Inside a bench instrument, bent sheet brackets carry a circuit board and a touch screen behind an upright plate. I need the spacer that sets the distance: 74 mm between the two faces it touches, square at both ends.

At each end an M4 screw comes through a 4.5 mm hole on the spacer's axis. The longest reaches 12 mm past the face, the shortest 10.5 mm. A driver reaches the screws from outside only.

Fitters push plugs onto the board, so take 50 N along the spacer. For knocks in transport take 20 N sideways at the far end, with the other end fixed. It stays dry and out of sight. Each instrument has six, so we need 3,000 a year.

The length between faces is the only close dimension, so this is a plain round bar, faced to 74 mm and tapped at both ends. Bright 6061 bar needs no turning on its outside.

I take 10 mm diameter. With 20 N at the far end the bending moment is 20 x 74 = 1,480 N mm, which gives 15 MPa and a deflection of about 0.08 mm. The diameter also leaves a ring about 2.25 mm wide round the 4.5 mm hole to bear on the sheet.

Each M4 thread is 13 mm deep, 1 mm more than the longest screw needs, so a screw clamps before it bottoms. The drill goes 2.1 mm deeper for the tap. Both ends are alike, so the rod can't be fitted the wrong way round. A 0.5 mm chamfer takes off the burr.

The model, in FreeCAD:

```python
"""Tie rod."""

import FreeCAD as App
import Part
from FreeCAD import Vector

UP = Vector(0, 0, 1)
DOWN = Vector(0, 0, -1)
PITCH = {2.5: 0.45, 3: 0.5, 4: 0.7}  # ISO coarse threads

TIE_LENGTH = 74


def bore(place, way, d, depth):
    """A round hole in a face that looks along way."""
    return Part.makeCylinder(d / 2, depth, place, -way)


def tapped(place, way, size, depth):
    """A blind thread, drilled three pitches deeper."""
    thread = bore(place, way, size, depth)
    drill = bore(place, way, round(size - PITCH[size], 2), depth + 3 * PITCH[size])
    return thread.fuse(drill)


rod = Part.makeCylinder(5, TIE_LENGTH)
rod = rod.makeChamfer(0.5, [e for e in rod.Edges if isinstance(e.Curve, Part.Circle)])
rod = rod.cut(tapped(Vector(0, 0, 0), DOWN, 4, 13))
rod = rod.cut(tapped(Vector(0, 0, TIE_LENGTH), UP, 4, 13))

result = rod.removeSplitter()
Part.show(result)
```
